Background: fans in a workstation case must come out from the outside, because graphics cards fill the inside. This part carries one row of them. 4,000 a year.

Sizes in mm, from the middle of the frame's window:
- The window is 126 x 390. The part lies flat on the frame's outer face and leaves outward with its fans attached.
- M3 threads in the frame at 138 x 340; M4 studs may pass at 138 x 300.
- A flat grille, 152 x 398, lies directly on top, so the fans' screw heads (up to 3 high) must be sunk.
- It takes three 120 fans at 120 pitch, holes 105 square, or a radiator with that pattern.
- The nearest card lies 34 inside the frame's outer face; fans are 25 thick.
- Load 25 N, hanging or upright.

The screw heads decide the shape: they need pockets in a part that is otherwise flat. I punch it from 1.2 mm galvanised steel DX51D and emboss eight bosses, 3 deep, with floors 35 x 10. Fans then end 3 + 25 = 28 inside the frame's face, 6 short of the card.

Each boss has a slot 30 x 4.5. The four middle ones take a screw from each of two neighbouring fans, 15 apart, so eight bosses serve twelve screws. Across the bosses it measures 121, which passes the 126 window.

The outline, 152 x 398, overlaps the frame by 13 along each side. The fan screws lie only 10.5 inside the window's edge, so 25 N has a short lever.

The opening is 84 x 350 and widens to 114 at each fan's middle, between the bosses. That leaves 346 cm² for air. Powder coat all over.

CAD program (FreeCAD, mm):

```python
"""Fan bracket. Takes three 120 fans or a 360 radiator; over a card in the first seat, fans 25 thick only. Its outer face lies on z = 0."""

import FreeCAD as App
import Part
from FreeCAD import Vector

SHEET = 1.2  # steel
M3_CLEAR = 3.4
M4_CLEAR = 4.5
MESH_W, MESH_L, STUD_GRID, MESH_SCREW_GRID = 152, 398, (138, 300), (138, 340)  # the outline, as the grille's; holes for M4 studs and for M3 screws
FAN = 120
FAN_HOLES = 105
BRACKET_OPEN = (84, 350)
FAN_OPEN = (114, 58)
FAN_SLOT, BOSS_L, BOSS_W, BOSS_H = 30, 35, 10, 3  # the fans' screw heads lie in the bosses, and 25 fans end 6 above the first card slot

FAN_BOSSES = [
    Vector(x * FAN_HOLES / 2, y * apart / 2, 0)
    for apart in (FAN, 2 * FAN + FAN_HOLES)
    for x in (-1, 1)
    for y in (-1, 1)
]


def sheet(width, length, y=0):
    return Part.makeBox(width, length, SHEET, Vector(-width / 2, y - length / 2, -SHEET))


# boss: a tapered bar with half a cone at each end
r = BOSS_W / 2
y = (BOSS_L - BOSS_W) / 2
profile = Part.makePolygon([
    Vector(-r - BOSS_H, -y, 0),
    Vector(r + BOSS_H, -y, 0),
    Vector(r, -y, -BOSS_H),
    Vector(-r, -y, -BOSS_H),
    Vector(-r - BOSS_H, -y, 0),
])
bar = Part.Face(profile).extrude(Vector(0, 2 * y, 0))
end = Part.makeCone(r, r + BOSS_H, BOSS_H, Vector(0, y, -BOSS_H), Vector(0, 0, 1), 180)
boss = bar.multiFuse([end, end.rotated(Vector(0, 0, 0), Vector(0, 0, 1), 180)]).removeSplitter()

# slot for the fan screws
r = M4_CLEAR / 2
y = (FAN_SLOT - M4_CLEAR) / 2
outline = Part.Wire([
    Part.Arc(Vector(r, y, 0), Vector(0, y + r, 0), Vector(-r, y, 0)).toShape(),
    Part.LineSegment(Vector(-r, y, 0), Vector(-r, -y, 0)).toShape(),
    Part.Arc(Vector(-r, -y, 0), Vector(0, -y - r, 0), Vector(r, -y, 0)).toShape(),
    Part.LineSegment(Vector(r, -y, 0), Vector(r, y, 0)).toShape(),
])
slot = Part.Face(outline).extrude(Vector(0, 0, -(SHEET + BOSS_H)))

openings = [sheet(*BRACKET_OPEN)] + [sheet(*FAN_OPEN, i * FAN) for i in (-1, 0, 1)]
holes = [
    Part.makeCylinder(d / 2, SHEET, Vector(x * grid[0] / 2, y * grid[1] / 2, -SHEET))
    for grid, d in ((STUD_GRID, M4_CLEAR), (MESH_SCREW_GRID, M3_CLEAR))
    for x in (-1, 1)
    for y in (-1, 1)
]

bracket = sheet(MESH_W, MESH_L)
for tool in openings + holes:
    bracket = bracket.cut(tool)
bracket = bracket.multiFuse([boss.translated(p - Vector(0, 0, SHEET)) for p in FAN_BOSSES])
for p in FAN_BOSSES:
    bracket = bracket.cut(boss.translated(p)).cut(slot.translated(p))

result = bracket.removeSplitter()
Part.show(result)
```
